We need the large gear of a 5:1 spur stage in a wheel drive. Lengths count outward from the shaft's shoulder.

The shoulder is 13 mm across. The seat beyond it is 11.02 mm and ends at 17 mm. It holds a 4 x 4 key that stands 1.5 mm above it and runs to 16 mm with a round end. The pinion has 18 teeth of module 0.8, 20 degrees, unshifted. Its axis is 43.2 mm away and its teeth start at 6.5 mm. Below that, on the pinion's axis, turns a boss of 21 mm diameter.

Torque is 3.8 N m running and 14 N m at the peak, at 162 rpm, reversing often. The shafts bend, so the teeth will bear toward one edge. The gear runs open, greased, in dust.

5:1 on 18 teeth gives 90, with a tip diameter of 73.6 mm. The tips come within 6.4 mm of the pinion's axis, so they would strike the boss. I therefore put an 8 mm face at the outer end, from 9 to 17 mm, 2.5 mm clear of it. A hub of 30 mm diameter fills the first 9 mm and gives the key its length.

At the peak the teeth carry 14 / 0.036 = 389 N, a root stress of about 389 / (8 x 0.8 x 0.44) = 138 MPa. Edge contact is the harder case, so the steel is 16MnCr5 with hardened teeth.

The 11 mm bore is a press fit of 0.02 mm, so that the key does not work at each reversal. The key's flank sees 2,545 N on 21 mm², or 121 MPa. An M4 set screw hole stands opposite the keyway. The blank is turned, hobbed, broached and tapped; the bore is ground after hardening.

CAD program (FreeCAD, mm):

```python
"""Second gear. Pressed up to its shoulder, so that the key does not work at each reversal."""

from math import acos, cos, degrees, hypot, pi, radians, sin, tan
import FreeCAD as App
import Part
from FreeCAD import Vector


def polar(radius, angle):
    return Vector(radius * cos(radians(angle)), radius * sin(radians(angle)), 0)


LEAD_IN = 0.4
SECOND_KEY = (4, 18, 2.5, 1.8)
SECOND_GEAR = (0.8, 90, 0)
PRESSURE_ANGLE = 20
THINNING = {0.5: 0.05, 0.8: 0.06, 1.5: 0.07}  # each gear's half of the backlash


def involute(angle):
    return tan(angle) - angle


def tip_radius(gear):
    return gear[0] * (gear[1] / 2 + 1 + gear[2])


def root_radius(gear):
    return gear[0] * (gear[1] / 2 - 1.25 + gear[2])


SET_SCREW = 4
SECOND_GEAR_FACE = 8
SECOND_HUB = 30
SECOND_HUB_LENGTH = 9
SECOND_GEAR_BORE = 11


def section(points):
    """Half the section of a turned piece, from (radius, z) points."""
    corners = [Vector(r, 0, z) for r, z in points]
    return Part.Face(Part.makePolygon(corners + corners[:1]))


def stepped(steps, hole, edge=LEAD_IN):
    """The half section through (diameter, z from, z to) steps round a hole, with its outer corners chamfered."""
    radii = [0, *(d / 2 for d, _, _ in steps), 0]
    points = []
    for before, after, (d, z0, z1) in zip(radii, radii[2:], steps):
        r = d / 2
        points += [(r - edge, z0), (r, z0 + edge)] if r - before > 1.5 * edge else [(r, z0)]
        points += [(r, z1 - edge), (r - edge, z1)] if r - after > 1.5 * edge else [(r, z1)]
    first, last, r = steps[0][1], steps[-1][2], hole / 2
    return section(points + [(r + edge, last), (r, last - edge), (r, first + edge), (r + edge, first)])


def tooth_gaps(gear):
    """The gaps between the involute teeth of a gear that has a tooth on +x."""
    module, teeth, shift = gear
    alpha = radians(PRESSURE_ANGLE)
    pitch = module * teeth / 2
    base, root, tip = pitch * cos(alpha), root_radius(gear), tip_radius(gear) + module / 10
    tooth = (module * (pi / 2 + 2 * shift * tan(alpha)) - THINNING[module]) / 2 / pitch

    def half_gap(r):
        return degrees(pi / teeth - tooth - involute(alpha) + involute(acos(base / r)))

    def flank(side):
        return [polar(r, side * half_gap(r)) for r in (root, (root + tip) / 2, tip)]

    left, right = flank(1), flank(-1)
    outside = Vector(tip + module, 0, 0)
    gap = Part.Face(Part.Wire([
        Part.Arc(*left).toShape(),
        Part.LineSegment(left[2], outside).toShape(),
        Part.LineSegment(outside, right[2]).toShape(),
        Part.Arc(*reversed(right)).toShape(),
        Part.LineSegment(right[0], left[0]).toShape(),
    ]))
    return [gap.rotated(Vector(0, 0, 0), Vector(0, 0, 1), (i + 0.5) * 360 / teeth) for i in range(teeth)]


def hub_keyway(d, key, length):
    return Part.makeBox(d / 2 + key[3], key[0], length, Vector(0, -key[0] / 2, 0))


def step_root(part, d, z):
    """The inside corner where a diameter meets a shoulder."""
    return [edge for edge in part.Edges if isinstance(edge.Curve, Part.Circle)
            and hypot(edge.Curve.Radius - d / 2, edge.Curve.Center.z - z) < 0.01]


SECOND_GEAR_STEPS = [(SECOND_HUB, 0, SECOND_HUB_LENGTH), (2 * tip_radius(SECOND_GEAR), SECOND_HUB_LENGTH, SECOND_HUB_LENGTH + SECOND_GEAR_FACE)]
HUB_FILLET = 0.8
GEAR_SET_Z = SECOND_HUB_LENGTH / 2

# Turned from the middle of a tooth gap, so that no seam splits a tooth
half = stepped(SECOND_GEAR_STEPS, SECOND_GEAR_BORE).rotated(Vector(0, 0, 0), Vector(0, 0, 1), 180 / SECOND_GEAR[1])
gear = half.revolve(Vector(0, 0, 0), Vector(0, 0, 1), 360)
gear = gear.makeFillet(HUB_FILLET, step_root(gear, SECOND_HUB, SECOND_HUB_LENGTH))

gaps = [gap.translated(Vector(0, 0, SECOND_HUB_LENGTH)).extrude(Vector(0, 0, SECOND_GEAR_FACE)) for gap in tooth_gaps(SECOND_GEAR)]
gear = gear.cut(gaps)
gear = gear.cut(hub_keyway(SECOND_GEAR_BORE, SECOND_KEY, SECOND_HUB_LENGTH + SECOND_GEAR_FACE))
gear = gear.cut(Part.makeCylinder(SET_SCREW / 2, SECOND_HUB, Vector(-SECOND_HUB, 0, GEAR_SET_Z), Vector(1, 0, 0)))

result = gear
Part.show(result)
```
